This platform carries the turning fork on a warehouse robot's lift. 300 a year.

Datum is the fork's axis. The fork stands on a bearing ring, 205 outside, 130 bore, 25.4 high, with twelve M8 threads on a 190 circle in its underside. Its inner ring, 167 across and flush with the outer one underneath, turns with the fork. A gear, 264 outside, lies round the ring on the platform, with six M6 threads on a 230 circle. Steel side cheeks run 265 to each side, from 59 ahead to 356 behind. A pan below is held by two M4 screws, 96 apart, in your front edge, 268 ahead. Two M6 stop pins stand at radius 200, 12 degrees behind square on each side.

At the bottom the platform comes down round a hood, 142 wide, that starts 276 behind. A 10 mm loom arrives from behind, on the left as seen from the nose, and must get under the ring and up its bore. Fork and tote weigh 730 N and tilt it with up to 170 N m.

The ring wants a flat seat, and the cheeks want welding. So I cut the blank from 10 mm S235 by laser, weld the cheeks on, and mill the seat last, when the welds can no longer warp it. The seat is masked from the powder coat.

It is a recess 3 deep and 205.16 across, which centres the ring. Its inner edge is a 169 mm bore, which stays 1 mm clear of the turning inner ring all round and leaves the loom ample room to come up. The loom drops through a slot that starts at radius 152, outside the gear, and passes beneath, so the seat stays unbroken.

A bay in the back edge, 190 wide at its bottom and 430 at its mouth, clears the hood. The nose tapers to 180.

Half the weight on each cheek, 170 mm from the screw circle, gives 62 N m. About 300 mm of plate beside the bore takes that at 12 MPa, and tilting adds about 11.

The part in CadQuery (millimetres):

```python
"""Carriage platform. The fork's axis stands at x = 0, y = -410; ahead is -y, and z = 0 is the underside."""

import math
import cadquery as cq

PANEL_T = 1.5
PAN_NOSE = (95, -680)
PAN_CORNER = -475
PAN_BACK = -62
PAN_BAY = [(215, PAN_BACK), (95, -205)]  # one half of the bay in the back of pan and platform
CHEEK_X = 265
PLATFORM_T = 10
SLEW_Y = -410
RING_D = 205
RING_CIRCLES = (145, 190)
RING_SEAT = 3
PILOT_PLAY = 0.16
RING_RECESS = RING_D + PILOT_PLAY
LOOM_ANGLE, LOOM_SLOT, LOOM_TIE = 135, (152, 222), 142  # the mast loom dives through the platform and passes under the ring's seat
SEAT_BORE = 169
PITCH = {3: 0.5, 4: 0.7, 5: 0.8, 6: 1, 8: 1.25, 10: 1.5, 12: 1.75}
CLEAR = {3: 3.4, 4: 4.5, 5: 5.5, 6: 6.6, 8: 9, 10: 11, 12: 13.5}


def about_v(half):
    """Half an outline and its mirror image in the second axis."""
    return [*half, *((-u, v) for u, v in reversed(half))]


PAN_NOSE_HOLES = (48, -48)
SLEW_STOP_R = 200
SLEW_STOP_ANGLE = math.radians(12)
SLEW_STOPS = about_v([(SLEW_STOP_R * math.cos(SLEW_STOP_ANGLE), SLEW_STOP_R * math.sin(SLEW_STOP_ANGLE))])

nose = PAN_NOSE[1] + PANEL_T

platform = (
    cq.Workplane("XY")
    .polyline(about_v([(PAN_NOSE[0] - 5, nose), (CHEEK_X, PAN_CORNER + 6), (CHEEK_X, PAN_BACK), *PAN_BAY]))
    .close()
    .extrude(PLATFORM_T)
    .center(0, SLEW_Y)
    .circle(SEAT_BORE / 2)
    .cutBlind(PLATFORM_T)
    .polarArray(RING_CIRCLES[1] / 2, 0, 360, 12)
    .circle(CLEAR[8] / 2)
    .cutBlind(PLATFORM_T)
    .polarArray(230 / 2, 0, 360, 6)
    .circle(CLEAR[6] / 2)
    .cutBlind(PLATFORM_T)
    .pushPoints(SLEW_STOPS)
    .circle(6 / 2)
    .cutBlind(PLATFORM_T)
)

# x runs outward from the slew axis, along the mast loom's way in
loom = (
    cq.Workplane(cq.Plane(cq.Location((0, SLEW_Y, 0), (0, 0, 1), LOOM_ANGLE)))
    .pushPoints([(sum(LOOM_SLOT) / 2, 0)])
    .slot2D(LOOM_SLOT[1] - LOOM_SLOT[0], 26)
    .pushPoints([(LOOM_TIE, 15 / 2), (LOOM_TIE, -15 / 2)])  # a cable tie goes through these
    .circle(5 / 2)
    .extrude(PLATFORM_T)
)

# blind M4 threads in the nose, with the core holes three pitches deeper
nose_spots = [(x, PLATFORM_T / 2) for x in PAN_NOSE_HOLES]
nose_threads = (
    cq.Workplane("XZ", origin=(0, nose, 0))
    .pushPoints(nose_spots)
    .circle(4 / 2)
    .extrude(-9)
    .pushPoints(nose_spots)
    .circle((4 - PITCH[4]) / 2)
    .extrude(-(9 + 3 * PITCH[4]))
)

# seat of the ring XSU 080168, milled after welding
ring_seat = (
    cq.Workplane("XY", origin=(0, SLEW_Y, PLATFORM_T - RING_SEAT))
    .circle(RING_RECESS / 2)
    .extrude(RING_SEAT)
)

result = platform.cut(loom).cut(nose_threads).cut(ring_seat)
```
